- Two of these, left and right, join the top, floor and back of a wall lantern, and are what rests on the wall.
- Datum: the outer corner where side meets wall, at mid-height; y is forward from the wall.
- Top and floor pans: outer faces at ±201.5 mm. Their side rims lie inside the part, with 3.1 mm holes at y 7 and 27, height ±196.
- Back panel: side flanges inside the part, 3.1 mm holes at y 7, heights 0 and ±160.
- Side pane: rear edge at y 33, to be covered by 5 mm. Its holding tabs need flat metal at y 25 to 32, height ±100.
- A wiring cover begins 24 mm in from the side face.
- Load: the lantern's 44 N weight, 89 mm out, presses the foot of each post on the wall with about 10 N.
- Outdoors; 800 a year.

An angle does both jobs: one leg lies on the wall, the other ties the pans and back together. It is laser-cut from 0.76 mm copper, folded once and darkened, 403 mm long to match the pans' outer faces.

The side leg is 38 mm wide. That reaches 5 mm past the pane's edge at 33 mm and leaves flat metal for the tabs. The wall leg is 14 mm wide, which spreads the 10 N at the foot and leaves 10 mm to the wiring cover.

Each end has two rivet holes 20 mm apart. One rivet would let the pan turn in the post; two hold the side square.

All holes are symmetrical about mid-height, so the same piece, turned end for end, serves left and right.

The part in OpenSCAD (millimetres):

```openscad
// Rear post.

$fn = 96;

T = 0.76;
HEIGHT = 403;
REAR_LEG = 38;
WALL_LEG = 14;
RIVET_HOLE = 3.1;
RIVET_END = 5.5;
SIDE_RIVET_IN = 7;
BRACE_RIVET_IN = 27;
BACK_RIVET_PITCH = 160;
MID = HEIGHT / 2;
CORNER_Z = MID - RIVET_END;
BACK_RIVET_Z = [-BACK_RIVET_PITCH, 0, BACK_RIVET_PITCH];

rivets = [
    [BRACE_RIVET_IN, -CORNER_Z],
    [BRACE_RIVET_IN, CORNER_Z],
    for (z = BACK_RIVET_Z) [SIDE_RIVET_IN, z]
];

// Points of the bend at radius r, from angle a to angle b.
function bend(r, a, b) = let (n = $fn / 4)
    [for (i = [0:n]) let (t = a + (b - a) * i / n) [2 * T + r * cos(t), 2 * T + r * sin(t)]];

// An angle about its outer corner: the face runs to +x, the side leg to +y.
module post() {
    linear_extrude(height = HEIGHT, center = true)
        polygon(concat(
            [[WALL_LEG, 0], [WALL_LEG, T]],
            bend(T, 270, 180),
            [[T, REAR_LEG], [0, REAR_LEG]],
            bend(2 * T, 180, 270)
        ));
}

module holes() {
    for (p = concat([[SIDE_RIVET_IN, -CORNER_Z], [SIDE_RIVET_IN, CORNER_Z]], rivets))
        translate([0, p[0], p[1]])
            rotate([0, 90, 0])
                cylinder(h = 4 * T, d = RIVET_HOLE, center = true);
}

difference() {
    post();
    holes();
}
```
